Heights are from the top of the gland body.
- Clamps a sliding probe by driving a slit collet into a cone in the gland body.
- Gland body: external thread M27 x 1.5 from the top down to -12 mm, with a 32 mm hexagon below -15 mm.
- Collet: 23 mm outside; its flat top stands at +4.5 mm when it first grips, and must be able to go down by another 1 mm.
- Probe stem: 18 mm, slides and turns through the nut when this is eased by half a turn.
- Tightened to 30 N m, greased: 5.6 kN on the collet.
- No gas pressure; up to 130 °C; undone at each service.
- 3,000 a year.

This is a cap nut with a hole. I turn it from 32 mm hexagon bar in 304, so the flats need no milling and the fitter's two spanners are the same size.

The flat roof pushes the collet on a ring from 18.5 to 23 mm, about 148 mm², with 38 MPa. The roof is 3.5 mm thick, and round its 25.5 mm edge the shear is only 20 MPa. The 18.5 mm hole leaves the stem 0.25 mm all round.

The thread is 13 mm long, of which 11 mm engage at first grip. The nut's lower face then stands 4 mm above the body's hexagon, so it can follow the collet down by the 1 mm asked for and more. Over the thread 2.5 mm of wall remains at the flats.

The model, in build123d:

```python
"""Gland nut: z from the tip of the gland body's nipple, so that the body's top is at z = 84."""

from build123d import *

CUT = Mode.SUBTRACT
GLAND_M, GLAND_P = 27, 1.5


def hex_blank(flats, z0, z1):
    """The turned outline round a hexagon, chamfered at both ends."""
    corners, edge = round(1.16 * flats, 1), round(0.055 * flats, 1)
    return [(flats - 1, z0), (corners, z0 + edge), (corners, z1 - edge), (flats - 1, z1)]


GLAND_AF = 32
NUT_Z0, NUT_ROOF, NUT_Z1, NUT_THREAD_L, NUT_HOLE = 73, 88.5, 92, 13, 18.5
NUT_OUT = hex_blank(GLAND_AF, NUT_Z0, NUT_Z1)
NUT_IN = [(GLAND_M, NUT_Z0), (GLAND_M, NUT_Z0 + NUT_THREAD_L), (GLAND_M - GLAND_P, NUT_Z0 + NUT_THREAD_L),
          (GLAND_M - GLAND_P, NUT_ROOF), (NUT_HOLE, NUT_ROOF), (NUT_HOLE, NUT_Z1)]


def turned(*steps, mode=Mode.ADD):
    """Revolves (diameter, z) steps about z, at each current location."""
    with BuildPart() as body:
        with BuildSketch(Plane.XZ):
            Polygon((0, steps[0][1]), *[(d / 2, z) for d, z in steps], (0, steps[-1][1]), align=None)
        revolve()
    add(body.part, mode=mode)


def hexagon(flats, z0, z1, mode=Mode.INTERSECT, turn=0):
    with BuildPart() as prism:
        with BuildSketch(Plane.XY.offset(z0)):
            RegularPolygon(flats / 2, 6, major_radius=False, rotation=turn)
        extrude(amount=z1 - z0)
    add(prism.part, mode=mode)


with BuildPart() as nut:
    turned(*NUT_OUT)
    hexagon(GLAND_AF, NUT_Z0, NUT_Z1)
    turned(*NUT_IN, mode=CUT)

result = nut.part
```
